- Ties the heads of four posts together and carries a robot's panning neck with its belt drive.
- Datum: the pan axis; y to the rear.
- Posts: 30 mm square, M6 threads at (±95, −68) and (±95, 172).
- Bearing housing: 66 mm spigot, four M6 threads on a 100 mm circle at 45°.
- Pan motor, above: 22 mm pilot, four M3 threads on a 28 mm circle at 45°, 8 mm shaft, 55.5 mm to the right. It must shift 1 mm each way to tension the belt below. It must also come out sideways with the neck in place: the neck's turret stands 8 mm above the motor, and the shaft reaches 24 mm down from the motor's face.
- Neck box: M4 spacers at (±78, −48), (−88, 20) and (±45, 72).
- Top covers: M4 screws from above at (±60, −74), (±60, 100) and (±60, 160).
- Button blocks, 28 x 30 mm, pass through at (−120, 140) and (10, 135); a cable bundle at (72, 48).
- Load: 4 kg of neck and head, 3.5 N m. Twenty a year.

Everything here meets one plane, so a flat plate is enough: 4 mm 5052-H32, laser-cut to 220 x 270 mm, flush with the posts' outer faces. The laser places the housing's and motor's openings in one cut, which sets the belt's nominal centre distance.

The cover screws need threads, and 4 mm holds nearly six turns of M4. Those six holes are tapped in the plate.

Around the motor, pilot and screw openings are slots with 2 mm of travel. The screws stand too near the pilot for a web to survive, so their slots run into its opening and washers bridge them. A 9 mm slit leads from there to the right edge, for the 8 mm shaft.

The housing's 66.3 mm hole keeps about 10 mm of metal to the motor's openings. A 34 x 32 mm cut-out clears each button block; the left one breaks through the edge. A 24 mm hole takes the cable grommet.

The part in build123d (millimetres):

```python
"""Top plate."""

import math
from build123d import *

GROMMET = 24
BROW_FEET, ROOF_FEET = [(-60, -74), (60, -74)], [(-60, 100), (60, 100), (-60, 160), (60, 160)]
RELEASE_AT = (10, 135)  # the button that frees the brakes while it is held, on the roof behind the neck box
POST = 30
POST_X = 95
POST_YS = (-68, 172)
TOP_PLATE_T = 4
POSTS = [(s * POST_X, y) for y in POST_YS for s in (-1, 1)]
POST_OUT = POST_X + POST / 2
NECK_STOP_AT = (-120, 140)
POD_NOTCH = 32
TOP_WAY, BOX_SPACERS = (72, 48), [(-78, -48), (78, -48), (-88, 20), (-45, 72), (45, 72)]
BELT_CENTRES = 55.5
STEPPER_BOLTS = 28
BELT_TAKE_UP = 2
PILOT_SLOT = 22.2
SCREW_SLOT = 3.4
SHAFT_WAY = 9
SLOT_THROAT = 3
HOUSING_BOLTS = 100
HOUSING_SPIGOT = 66
CLEAR = {3: 3.4, 4: 4.5, 5: 5.5, 6: 6.6}


def sin(a):
    return math.sin(math.radians(a))


def cos(a):
    return math.cos(math.radians(a))


def ring(d, count, start=0):
    return [(d / 2 * cos(start + 360 * k / count), d / 2 * sin(start + 360 * k / count)) for k in range(count)]


def holes(points, d):
    """Round holes in the sketch at hand."""
    with Locations(*points):
        Circle(d / 2, mode=Mode.SUBTRACT)


POST_MID, POST_SPAN = sum(POST_YS) / 2, POST_YS[1] - POST_YS[0]


def slot_throats():
    """Where each screw's slot opens into the pilot's: from its inner end, with x along the pilot's radius."""
    ends = [(x, y, math.copysign(BELT_TAKE_UP / 2, x)) for x, y in ring(STEPPER_BOLTS, 4, 45)]
    return [Pos(x - end, y) * Rot(0, 0, math.degrees(math.atan2(y, x - 2 * end))) * Pos(-SLOT_THROAT / 2, 0) for x, y, end in ends]


def motor_slots(way_out):
    """Slots for a head motor's pilot and screws, in the sketch at hand; they tension the belt. The shaft leaves sideways, at the angle way_out."""
    with Locations((BELT_CENTRES, 0)):
        SlotCenterToCenter(BELT_TAKE_UP, PILOT_SLOT, mode=Mode.SUBTRACT)
        Rectangle(POST_OUT, SHAFT_WAY, way_out, align=(Align.MIN, Align.CENTER), mode=Mode.SUBTRACT)
        with Locations(*ring(STEPPER_BOLTS, 4, 45)):
            SlotCenterToCenter(BELT_TAKE_UP, SCREW_SLOT, mode=Mode.SUBTRACT)
        with Locations(*slot_throats()):
            SlotCenterToCenter(SLOT_THROAT, SCREW_SLOT, mode=Mode.SUBTRACT)


HOUSING_SCREWS = ring(HOUSING_BOLTS, 4, 45)

with BuildPart() as plate:
    with BuildSketch():
        with Locations((0, POST_MID)):
            RectangleRounded(2 * POST_OUT, POST_SPAN + POST, 3)
        holes([(0, 0)], HOUSING_SPIGOT + 0.3)
        motor_slots(0)
        holes([*POSTS, *HOUSING_SCREWS], CLEAR[6])
        holes(BOX_SPACERS, CLEAR[4])
        holes([*BROW_FEET, *ROOF_FEET], 4)
        holes([TOP_WAY], GROMMET)
        with Locations(NECK_STOP_AT, RELEASE_AT):
            RectangleRounded(POD_NOTCH + 2, POD_NOTCH, 1, mode=Mode.SUBTRACT)  # room for the buttons' contact blocks
    extrude(amount=TOP_PLATE_T)

result = plate.part
```
